- Job: carries a milling head's vertical guides and screw drive along a horizontal beam, at up to 0.8 m/s.
- Datum: the plane of the beam's guide-block tops, at the middle of the four blocks; x across, z up.
- Behind: blocks at x ±200, z ±190, each with M10 threads 62 apart in x and 82 in z. A nut bracket touches the plane, with M12 threads at x −6 and 26, z ±48.
- In front: two rails, 34 wide and 620 long, at x ±125, middle at z +55, seats 79 forward, M8 screws at 80 pitch.
- Vertical screw: its brackets stand on a flat 20 forward, with M12 bolts at x ±58, z +325, +235 and −172.5.
- Cover sheets screw on at x ±276.
- The vertical screw's brackets are located by 8 mm dowels at x ±58, z +280 and x ±24, z −172.5. Beside the screw, four switches take M4 screws at x −48, z +150, +138, +96, +84, −38, −50, −92 and −104.
- A grease manifold at x −212 and a sensor box at x +212 go on the front, each with M5 screws at z ±45. A cable chain's arm goes on the back, with M6 screws at x +168 and +232, z +300 and +350.
- Loads: 140 kg slide; 1,400 N at a cutter 242 forward and up to 650 below the datum.
- Coolant mist. 150 a year.

The cutter's force tips the saddle by 1,400 × 0.65 = 910 N m, or 2.4 kN on each row of blocks 380 mm apart. What matters is stiffness between the two sets of guides, so I choose grey iron, sand-cast, with the mould parted at the back face.

A 23 mm web joins everything. Two ribs rise 56 mm from it to the rail seats. The casting is 630 mm high, so it supports the 620 mm rails to their ends. Over the blocks the iron is 40 mm thick, and counterbores leave 29 mm under the screw heads.

The drive's flat is milled 3 mm into the web, which leaves 20 mm for the M12 threads. One cut faces both rail seats. It leaves a 3 mm strip beside the left rail as a shoulder, and the other rail is set parallel to it. Four 17.5 mm holes go through the web; the left pair passes grease lines to the parts behind.

The model, in CadQuery:

```python
"""Saddle. Rides on the four X blocks, those on the beam.

Drawn where it stands in the machine: the brief's datum lies at x 0, y 1102, z 1400, and y grows toward the back.
"""

import math
import cadquery as cq

UP, FRONT, BACK = (0, 0, 1), (0, -1, 0), (0, 1, 0)
SIDES = (1, -1)
DRAFT = 1
STOCK = 3
CAST_CORNER, CAST_ROOT, MILLED_CORNER = 14, 5, 10.5
PITCH = {4: 0.7, 5: 0.8, 6: 1, 8: 1.25}
CLEAR = {10: 11, 12: 13.5, 16: 17.5}
DOWEL_D, DOWEL_DEPTH, REAMED = 8, 12, 0.2  # m6 dowels in H7 holes, drilled 0.2 under
Z_RANGE = (-170, 50)
RAIL_W = 34
RAIL_PITCH = 80
GUIDE_H = 48
BLOCK_HOLES = (62, 82)  # along, across
CENTRE_H = 70
BRACKET_L = 155
FOOT_W = 144
FOOT_BOLT = 58
BRACKET_BOLTS, DRIVE_DOWEL_X = (-40, -130), 24
CAP_T = 10
SLOW_DOWN = 48
BUFFER_L, TRIP, OVERRUN = 24, 2, 5
SWITCH_LEAD = 4  # a switch trips so far before the nut bracket's edge reaches its middle
TAIL_L = 35
BALL_NUT_L = 77
NUT_FLANGE = 14
NUT_BRACKET = {40: (130, 70, 48, 70, 48, 16, 12), 32: (130, 37, 48, 50, 44, 13, 10)}  # width, to foot, to back, thickness, bolt x, bolt z, thread
STROKE = Z_RANGE[1] - Z_RANGE[0]
NUT_STOP = BRACKET_L + CAP_T + BUFFER_L + OVERRUN
NUT_FACE = NUT_STOP + Z_RANGE[1] + BALL_NUT_L - NUT_FLANGE
TAIL_AT = NUT_STOP + STROKE + BALL_NUT_L + OVERRUN + BUFFER_L
SWITCH_OFFSET, LIMIT_SCREWS = 48, (14, 26)
X_RAIL_Y = 1150
X_RAILS = (1210, 1590)
X_SCREW_Z, X_NUT = sum(X_RAILS) / 2, 10
SADDLE_X, SADDLE_Z, SADDLE_BACK = 276, (1140, 1770), X_RAIL_Y - GUIDE_H
X_BLOCKS, BOSS_Y = 200, 1062
Z_RAIL_X, Z_RAIL_Y, Z_RAIL_L, Z_RAIL_MID = 125, 1023, 620, 1455
Z_MOTOR_FACE = 1765
SLIDE_BACK = Z_RAIL_Y - GUIDE_H
Z_SCREW_Y = SLIDE_BACK + NUT_BRACKET[32][1]
SADDLE_FLOOR = Z_SCREW_Y + CENTRE_H - STOCK


def seat(point, out):
    """A plane that looks out of a wall; its +y is up."""
    return cq.Plane(origin=point, xDir=cq.Vector(UP).cross(cq.Vector(out)), normal=out)


def row(count, pitch, middle=0):
    return [middle + (k - (count - 1) / 2) * pitch for k in range(count)]


def corners(a, b):
    return [(s * a, t * b) for s in SIDES for t in SIDES]


def block(xs, ys, zs):
    return (
        cq.Workplane("XY")
        .box(xs[1] - xs[0], ys[1] - ys[0], zs[1] - zs[0])
        .translate((sum(xs) / 2, sum(ys) / 2, sum(zs) / 2))
    )


def holes(body, plane, points, d, depth):
    """Holes into the face that the plane looks out of."""
    return body.cut(cq.Workplane(plane).pushPoints(points).circle(d / 2).extrude(-depth))


def tapped(body, plane, points, m, depth):
    """Blind threads, drilled three pitches deeper."""
    body = holes(body, plane, points, m, depth)
    return holes(body, plane, points, round(m - PITCH[m] + 0.01, 1), depth + 3 * PITCH[m])


def dowel_holes(body, plane, points):
    body = holes(body, plane, points, DOWEL_D, DOWEL_DEPTH + 1)
    return holes(body, plane, points, DOWEL_D - REAMED, DOWEL_DEPTH + 3)


def drafted(plane, w, h, height, corner=CAST_CORNER):
    """A block that stands on the plane and narrows by the draft."""
    radius = corner + height * math.tan(math.radians(DRAFT))
    profile = cq.Sketch().rect(w, h).vertices().fillet(radius)
    return cq.Workplane(plane).placeSketch(profile).extrude(height, taper=DRAFT)


SAND_FRONT = Z_RAIL_Y - STOCK - 20


def relief(xs, zs, floor):
    """What the sand fills from the front back to floor; xs and zs hold at the floor."""
    height = floor - SAND_FRONT
    grown = 2 * height * math.tan(math.radians(DRAFT))
    plane = seat((sum(xs) / 2, SAND_FRONT, sum(zs) / 2), BACK)
    sand = drafted(plane, abs(xs[1] - xs[0]) + grown, abs(zs[1] - zs[0]) + grown, height)
    return sand.faces(">Y").edges().fillet(CAST_ROOT)


X_BLOCK_HOLES = [
    (s * X_BLOCKS + u / 2, z + v / 2) for s in SIDES for z in X_RAILS for u, v in corners(*BLOCK_HOLES)
]
Z_RAIL_HOLES = [(s * Z_RAIL_X, z) for s in SIDES for z in row(int((Z_RAIL_L - 40) / RAIL_PITCH) + 1, RAIL_PITCH)]
ARM_X = (150, 250)
SADDLE_SEAT = BOSS_Y + 11
SADDLE_WAYS = corners(252, 100)  # the left pair passes the grease lines to the X blocks and nut
Z_RIB = 27

# measured up from the motor face
TAIL_MID = -TAIL_AT - TAIL_L / 2
DRIVE_HOLES = [(s * FOOT_BOLT, z) for z in (*BRACKET_BOLTS, TAIL_MID) for s in SIDES]
DRIVE_DOWELS = [(s * FOOT_BOLT, sum(BRACKET_BOLTS) / 2) for s in SIDES] + [(s * DRIVE_DOWEL_X, TAIL_MID) for s in SIDES]


def limit_holes():
    """The nut bracket's leading edge crosses the middle of a switch so far past each end of the range."""
    flange = Z_RANGE[1] - NUT_FACE
    points = []
    for past in (TRIP + SWITCH_LEAD, -SLOW_DOWN):
        ends = (flange + NUT_BRACKET[32][3] + past, flange - STROKE - past)
        points += [(-SWITCH_OFFSET, z - s * x) for s, z in zip(SIDES, ends) for x in LIMIT_SCREWS]
    return points


def saddle_pattern():
    parting = SADDLE_BACK + STOCK
    body = drafted(
        seat((0, parting, sum(SADDLE_Z) / 2), FRONT),
        2 * (SADDLE_X + STOCK),
        SADDLE_Z[1] - SADDLE_Z[0],
        parting - (Z_RAIL_Y - STOCK),
        corner=6,
    )
    gaps = ((X_RAILS[0] + 64, X_RAILS[1] - 64), (X_RAILS[1] + 64, 2000))
    body = body.cut(relief(row(2, 2 * (Z_RAIL_X - Z_RIB)), (1000, 2000), SADDLE_FLOOR))
    for s in SIDES:
        body = body.cut(relief((s * (Z_RAIL_X + Z_RIB), s * 400), (1000, 2000), BOSS_Y))
        for zs in gaps:
            body = body.cut(relief((s * (Z_RAIL_X + Z_RIB + 6), s * 400), zs, SADDLE_FLOOR))
    return body


part = saddle_pattern()
part = part.intersect(block((-SADDLE_X, SADDLE_X), (0, SADDLE_BACK), (0, 2000)))
part = part.cut(block((-Z_RAIL_X - RAIL_W / 2, 400), (0, Z_RAIL_Y), (0, 2000)))  # the strip left over is the left rail's shoulder

# the one flat that carries motor bracket, switches and tail block, and clears the servo
past_flange, tail = 20, TAIL_AT + TAIL_L + 15
flat_y = SADDLE_FLOOR + STOCK
part = part.cut(
    cq.Workplane(seat((0, flat_y, Z_MOTOR_FACE + (past_flange - tail) / 2), FRONT))
    .rect(FOOT_W + 10, past_flange + tail)
    .extrude(3 * STOCK)
    .edges("|Y")
    .fillet(MILLED_CORNER)
)

drive = seat((0, flat_y, Z_MOTOR_FACE), FRONT)
boss_face = seat((0, BOSS_Y, 0), FRONT)
part = tapped(part, seat((0, Z_RAIL_Y, Z_RAIL_MID), FRONT), Z_RAIL_HOLES, 8, 20)
part = holes(part, drive, DRIVE_HOLES, 12, 30)
part = holes(part, boss_face, X_BLOCK_HOLES, CLEAR[10], 50)
part = holes(part, boss_face, X_BLOCK_HOLES, 18, SADDLE_SEAT - BOSS_Y)
nut_x, nut_z = NUT_BRACKET[40][4:6]
part = holes(part, seat((X_NUT, SADDLE_BACK, X_SCREW_Z), BACK), corners(nut_z, nut_x), CLEAR[12], 30)
part = holes(part, seat((0, SADDLE_BACK, X_SCREW_Z), BACK), SADDLE_WAYS, CLEAR[16], 30)
part = dowel_holes(part, drive, DRIVE_DOWELS)
part = tapped(part, drive, limit_holes(), 4, 10)
# manifold on the left, sensor box on the right
part = tapped(part, seat((0, SADDLE_FLOOR, X_SCREW_Z), FRONT), corners(212, 45), 5, 10)
part = tapped(part, seat((sum(ARM_X) / 2, SADDLE_BACK, 1725), BACK), corners(32, 25), 6, 13)
for s in SIDES:
    hood = seat((s * SADDLE_X, 1084, 0), (s, 0, 0))
    part = tapped(part, hood, [(0, z) for z in X_RAILS], 6, 13)

result = part
```
